Design the sacrificial member of a robot's base stop. It hangs from the turning part, 148 mm from the axis, in a 30 mm hole that is 50 mm deep; above the hole's floor an 11 mm passage leads up through 12 mm of iron. Measured down from the hole's mouth, a fixed steel block begins at 24 mm and the deck lies at 42 mm. With the turning part 20° from its zero, the hole stands over an opening in the deck that reaches 120 mm below the mouth. Slow overruns are taken by a soft sleeve, 40 mm outside and 36 mm long, that rides on this part. At full speed it must absorb 690 J and never pass more than 60 kN to the block. Afterwards a fitter must get it out downward, working from above. The yearly need is 400, plus spares.

The pin has to absorb energy by bending, so it is turned from S355 bar and left soft. A hardened pin would pass on more force and could snap.

Its diameter follows from the force limit. At 28 mm the plastic moment would be 28³/6 × 345 = 1.26 kN m, so on the 24 mm lever the pin would start to bend at 53 kN. But S355 hardens as it bends: at its tensile strength of 470 to 630 MPa the same section passes 72 to 96 kN. A 28 mm pin would miss the limit of 60 kN by 12 to 36.

So the part below the mouth is 23 mm, with a 2 mm radius at the shoulder. On the 22 mm lever below that radius it passes 23³/6 × 630/22 = 58 kN at the upper tensile strength. Absorbing 690 J then takes up to 690/700 = 0.99 rad, or about 56°, and the bent tip still reaches some 30 mm below the mouth, behind the block. Bent this sharply, the steel can harden past its tensile strength, so 58 kN is not yet proof of the limit. One pin must first be bent that far in a press, over an edge 24 mm below the mouth, to show that it does not tear and never passes more than 60 kN. Later bar must be no stronger, by its certificate, than the bar of that pin.

The shank in the hole is 29.96 mm, a slip fit. Above a 28 mm part it would be only about 1.2 times as strong, but such a part hardens by 470/345 = 1.4 times or more, so the bend would spread into the hole and could jam the shank. Above the 23 mm part it is 2.2 times as strong, more than the steel can harden; the bend forms outside the hole and the shank can still slide out. An M10 thread, 16 mm deep in the top, takes a screw from above. The pin reaches 38 mm below the mouth, which holds the sleeve and clears the deck by 4 mm. To grip the 23 mm part the sleeve needs a 22 mm bore, which is asked of its designer.

CAD program (CadQuery, mm):

```python
"""Stop pin, upright on its own axis. z counts up from the floor under the robot: the hole's mouth is at NECK_Z = 140."""

import cadquery as cq

LEAD = 0.5  # chamfer on spigots, bores and shaft ends
SLIP = 0.04  # a spigot is this much under its bore
PITCH = 1.5  # M10
TAP_DRILL = 8.5
J1_RV_FLANGE_TO = 48  # the hole's mouth is that far above DECK_SEAT
DECK_SEAT = 92
STOP_PIN = 23  # below the mouth, where it bends
STOP_PIN_FILLET = 2  # at the shoulder
STOP_SHANK = 30
STOP_PIN_IN = 50
STOP_SLEEVE = (40, 36)
NECK_Z = DECK_SEAT + J1_RV_FLANGE_TO
STOP_PIN_TOP = NECK_Z + STOP_PIN_IN
STOP_PIN_START = NECK_Z - STOP_SLEEVE[1] - 2
STOP_PIN_THREAD = (10, 16)  # diameter, depth


def round_body(points):
    """The section (radius, level), turned about the z axis."""
    return cq.Workplane("XZ").polyline(points).close().revolve(360, (0, 0), (0, 1))


r_pin = STOP_PIN / 2
r_shank = (STOP_SHANK - SLIP) / 2

pin = round_body([
    (0, STOP_PIN_START),
    (r_pin - LEAD, STOP_PIN_START),
    (r_pin, STOP_PIN_START + LEAD),
    (r_pin, NECK_Z),
    (r_shank - LEAD, NECK_Z),
    (r_shank, NECK_Z + LEAD),
    (r_shank, STOP_PIN_TOP - LEAD),
    (r_shank - LEAD, STOP_PIN_TOP),
    (0, STOP_PIN_TOP),
])
pin = (
    pin.edges("%CIRCLE")
    .filter(lambda e: abs(e.radius() - r_pin) < 0.001 and abs(e.Center().z - NECK_Z) < 0.001)
    .fillet(STOP_PIN_FILLET)
)

d, depth = STOP_PIN_THREAD
deep = depth + 2 * PITCH
screw = round_body([
    (0, 0.5),
    (d / 2, 0.5),
    (d / 2, -depth),
    (TAP_DRILL / 2, -depth),
    (TAP_DRILL / 2, -deep),
    (0, -deep - 0.3 * TAP_DRILL),
]).translate((0, 0, STOP_PIN_TOP))

result = pin.cut(screw)
```
